On a lift's ball screw, a lock nut clamps the inner rings of two bearings. This piece passes the clamping force from nut to ring. Datum: the upper ring's top face.

- Journal: 8 mm; its M8 × 1 thread begins 2 mm above the datum.
- Inner ring: face 12.25 mm across; the bearing's seal begins at 12.5 mm and must not be touched.
- A fixed retainer surrounds the piece with a 12.5 mm bore from 0.5 to 2.5 mm above the datum. The gap between them keeps dirt out.
- Lock nut: 17 mm across, turned on this piece at 2.5 N m. It must clear the retainer and still clamp, not run out of thread.
- The screw must run true, so the nut's force may not tilt the ring.
- Speed 3,000 rpm; thrust up to 540 N.
- 300 a year.

At 3 mm long the collar lifts the nut 0.5 mm clear of the retainer and covers the start of the thread by 1 mm, so the nut can always pull tight. An outside diameter of 12 mm stays on the ring's face and leaves a 0.25 mm gap to the retainer.

Parallel faces are the real task: a wedge here would bend the screw's journal. The faces are held within 0.003 mm, which calls for grinding.

I use stainless 420, turned with stock on bore and faces, hardened, then ground. Strength does not ask for it. The nut's 2.5 N m gives about 1,560 N, or 36 MPa on the 44 mm² left between the chamfers. Hardness keeps the face from smearing as the nut turns on it. The bore is 8.02 mm, a close slide on the journal.

The model, in OpenSCAD:

```openscad
// Bearing collar.

$fn = 96;

edge = 0.3;  // broken edges
collar_d = 12;
collar_bore = 8.02;
collar_l = 3;

module collar() {
    ro = collar_d / 2;
    ri = collar_bore / 2;

    rotate_extrude()
        polygon([
            [ri + edge, 0],
            [ro - edge, 0],
            [ro, edge],
            [ro, collar_l - edge],
            [ro - edge, collar_l],
            [ri + edge, collar_l],
            [ri, collar_l - edge],
            [ri, edge]
        ]);
}

collar();
```
